In a small ventilator, the motor's mounting plate stands on a printed PETG deck 10 mm thick. Four M4 screws hold it from below, in two rows of two, 48 mm apart within a row. The screws have 9 mm washers and pass 4.5 mm holes in the deck. Plastic creeps under such small washers, and the screws would work loose over the months.

Design something to go under each row that spreads the clamping force. The breathing load mainly presses the mounting plate down, so the screws carry little beyond their own tension. Around the middle of each pair there is room for 72 × 20 mm. Disinfectant may drip on it. Two go into each machine, so 60 a year.

A 9 mm washer over a 4.5 mm hole bears on only 48 mm² of plastic. One strip under both screws of a row offers about 470 mm² to each, up to ten times as much, so the plastic creeps far less.

The strip is 64 × 16 mm, inside the room given, and 3 mm thick so that it spreads the force instead of dishing under the washers. Two 4.5 mm holes at 48 mm clear the M4 screws.

Stainless 304 stands the disinfectant without a coating. At 60 a year the outline and both holes are cut by laser in one go, with nothing to bend or tap. The ends are fully round, and tumbling takes off the burrs that would otherwise dig into the deck.

The model, in CadQuery:

```python
"""Backing strip."""

import cadquery as cq

STRIP_W, STRIP_T = 16, 3  # steel strips spread the motor plate's screws under the deck
SOLE_PITCH = 48
CLEARANCE = {2: 2.4, 2.5: 2.9, 3: 3.4, 4: 4.5, 5: 5.5}  # screw holes, by thread
length = SOLE_PITCH + STRIP_W
width = STRIP_W
pitch = SOLE_PITCH
hole = CLEARANCE[4]

result = (
    cq.Workplane("XY")
    .slot2D(length, width)
    .extrude(STRIP_T)
    .faces(">Z")
    .workplane(origin=(0, 0, STRIP_T))
    .pushPoints([(-pitch / 2, 0), (pitch / 2, 0)])
    .hole(hole)
)
```
